The control box of a welding machine needs a plate for its type, serial number, voltage and power. It goes on the box's front wall, which is painted 1.5 mm steel. Four M3 nuts are pressed into the wall, in a rectangle 76 mm wide and 42.5 mm high.

From the middle of that rectangle, the wall's left edge is 45.5 mm away and its lower edge 29 mm. A socket's rim begins 59 mm to the right. The text must outlast spatter, grinding dust and solvent wipes. 300 a year.

A paper or film label would burn under spatter, so this is metal. Aluminium 5052 doesn't rust when scratched and can be engraved. Ink printed on the bare metal would come off with solvent and grinding dust, so the text must be engraved; the model leaves it out. At 300 a year it is laser-cut, outline and holes in one go.

The plate measures 83 × 50 mm. That leaves 3.5 mm beyond the hole centres at the sides and 3.75 mm above and below, and stays inside the wall's edges. Four 3.4 mm holes match the nuts and allow for their tolerance.

With a screw in each corner, 0.8 mm is thick enough to lie flat. The corners are rounded to 2 mm so that they don't catch gloves or cloths.

The model, in FreeCAD:

```python
"""Rating plate."""

import FreeCAD as App
import Part
from FreeCAD import Vector

CLEAR = {3: 3.4, 4: 4.5, 5: 5.5, 6: 6.6, 8: 9, 10: 11}
RATING_PLATE = (83, 50, 0.8)
RATING_HOLES = (76, 42.5)


def both(width):
    return -width / 2, width / 2


def corners(width, height):
    return [(u, v) for u in both(width) for v in both(height)]


def block(x, y, z, r=0):
    """A box between limits; r rounds its upright edges."""
    shape = Part.makeBox(x[1] - x[0], y[1] - y[0], z[1] - z[0], Vector(x[0], y[0], z[0]))
    upright = [e for e in shape.Edges if abs(e.Vertexes[0].Z - e.Vertexes[1].Z) > 1e-6]
    return shape.makeFillet(r, upright) if r else shape


def rod(d, start, end):
    return Part.makeCylinder(d / 2, end - start, Vector(0, 0, start))


width, height, t = RATING_PLATE
plate = block(both(width), both(height), (0, t), r=2)
for u, v in corners(*RATING_HOLES):
    plate = plate.cut(rod(CLEAR[3], 0, t).translated(Vector(u, v, 0)))

result = plate.removeSplitter()
Part.show(result)
```
